A drone's landing leg is a 25 mm carbon strut that leans out 25° from upright and is taken off for transport; this part holds it under the hub, and 300 are needed a year. Measured from the point where the strut's axis meets the hub's level underside, four 3.2 mm holes for M3 screws from above lie 10 mm either way across the hub and 11.5 mm either way along the skid, and the strut's top stands 26 mm down its axis. That top has a pair of notches 3.1 mm wide and 17 mm deep, and 30 mm below its end two sprung 8 mm buttons, all in the plane of the lean; a landing puts 120 N upward on the skid, 168 mm outboard of the datum and up to 196 mm fore or aft of the strut, and the leg must not drop off if someone forgets to tighten it.

The worst landing tips the bracket along the skid with 120 N x 0.196 m = 24 N m and outward with 120 N x 0.168 m = 20 N m. On a face 46 x 35 mm, the most loaded screw sees at most about 340 + 365 = 705 N, which M3 carries. The head's top is cut at 25°, which lets the collar follow the strut while the face lies flat on the hub.

The strut goes 42 mm deep into a slit collar and stops on a ledge. A cross bolt 14 mm below that ledge lies in the notches, so the skid comes out straight and can't twist. Two 8.5 mm holes catch the buttons and hold the leg without the clamp.

The two clamp screws are undone for every trip, so they run in steel lock nuts held in shallow traps, not in aluminium threads. A 20 mm hole through the head saves weight. Bores on two inclined axes call for milling from solid 6061.

The part in OpenSCAD (millimetres):

```openscad
// Leg bracket. Its origin is where the strut's axis meets the hub's underside; z runs up the strut, 25 degrees off upright, x points outboard and y along the skid.

$fn = 96;

M3 = 3;
M3_CLEAR = 3.2;
TAP_DEPTH = 7.5;
LEAD_IN = 0.5;
BLOCK_SCREW_Y = 11.5;
TUBE_BORE = 25.1;
COLLAR_D = 29;
COLLAR_FLATS = 28;
RIB_W = 10;
LEG_RIB = [24.5, 20.6, 6.5];  // height, screw line, root fillet
SLIT_W = 1.2;
SAW_D = 40;
SAW_Z = 30.5;
SAW_STOP = 19;  // the slit ends in the saw's arc
CROSS_IN = 14;
CROSS_HOLE = 3.1;
SPLAY = 25;
BRACKET_HEAD = [32, 46];
BRACKET_HEAD_R = 6;
BRACKET_NECK = -18;
BRACKET_FLOOR = -26;
BRACKET_MOUTH = -68;
BRACKET_SCREWS = [for (x = [-10, 10], side = [-1, 1]) [x, side * BLOCK_SCREW_Y]];
BRACKET_CORE = 20;
BRACKET_CLAMPS = [6, 22];
NUT_TRAP = [5.6, 7.6];  // its clamp screws are undone for transport, so they run in steel lock nuts
NUT_TRAP_R = 2.1;
NUT_TRAP_DEPTH = 1.5;
BUTTON_D = 8;
BUTTON_IN = 30;
BUTTON_CATCH = BUTTON_D + 0.5;
BUTTON_Z = BRACKET_FLOOR - BUTTON_IN;

eps = 0.01;

module rounded_rectangle(size, r) {
    offset(r = r)
        square([size[0] - 2 * r, size[1] - 2 * r], center = true);
}

// A hole along x, centred on the yz plane.
module cross_bore(y, z, diameter, length) {
    translate([0, y, z])
        rotate([0, 90, 0])
            cylinder(d = diameter, h = length, center = true);
}

// A tube collar's section, with two flats, and a rib for the clamp screws toward -y.
module collar_section(rib) {
    offset(r = -rib[2]) offset(delta = rib[2])
        union() {
            intersection() {
                circle(d = COLLAR_D);
                square([COLLAR_FLATS, 2 * COLLAR_D], center = true);
            }
            hull() {
                for (side = [-1, 1])
                    translate([side * (RIB_W / 2 - 1), 1 - rib[0]])
                        circle(r = 1);
                translate([-RIB_W / 2, -1])
                    square([RIB_W, 1]);
            }
        }
}

// What is cut from that collar: the tube's seat with its lead-in, the slit, and the hole of the cross bolt.
module collar_cuts() {
    r = TUBE_BORE / 2;
    translate([0, 0, BRACKET_MOUTH - eps]) {
        cylinder(r = r, h = BRACKET_FLOOR - BRACKET_MOUTH + eps);
        cylinder(r1 = r + LEAD_IN + eps, r2 = r, h = LEAD_IN + eps);
    }
    hull()
        for (z = [BRACKET_NECK - SAW_STOP, BRACKET_MOUTH - SAW_D])
            translate([0, -SAW_Z, z])
                rotate([0, 90, 0])
                    cylinder(d = SAW_D, h = SLIT_W, center = true, $fn = 192);
    cross_bore(0, BRACKET_FLOOR - CROSS_IN, CROSS_HOLE, 2 * COLLAR_D);
}

// The head, cut off at the face that lies against the bottom plate.
module head() {
    difference() {
        translate([0, 0, BRACKET_NECK])
            linear_extrude(height = -2 * BRACKET_NECK)
                rounded_rectangle(BRACKET_HEAD, BRACKET_HEAD_R);
        rotate([0, SPLAY, 0])
            translate([-50, -50, 0])
                cube(100);
    }
}

difference() {
    union() {
        head();
        translate([0, 0, BRACKET_MOUTH])
            linear_extrude(height = BRACKET_NECK - BRACKET_MOUTH)
                collar_section(LEG_RIB);
    }

    collar_cuts();
    translate([0, 0, BRACKET_FLOOR - 1])
        cylinder(d = BRACKET_CORE, h = 50);

    // clamp screws and their nut traps
    for (inset = BRACKET_CLAMPS) {
        cross_bore(-LEG_RIB[1], BRACKET_MOUTH + inset, M3_CLEAR, 2 * RIB_W);
        translate([-RIB_W / 2 - eps, -LEG_RIB[1], BRACKET_MOUTH + inset])
            rotate([90, 0, 90])
                linear_extrude(height = NUT_TRAP_DEPTH + eps)
                    rounded_rectangle(NUT_TRAP, NUT_TRAP_R);
    }

    cross_bore(0, BUTTON_Z, BUTTON_CATCH, 2 * COLLAR_D);

    // tapped holes, square to the splayed face
    rotate([0, SPLAY, 0])
        for (p = BRACKET_SCREWS)
            translate([p[0], p[1], -TAP_DEPTH])
                cylinder(d = M3, h = TAP_DEPTH + eps);
}
```
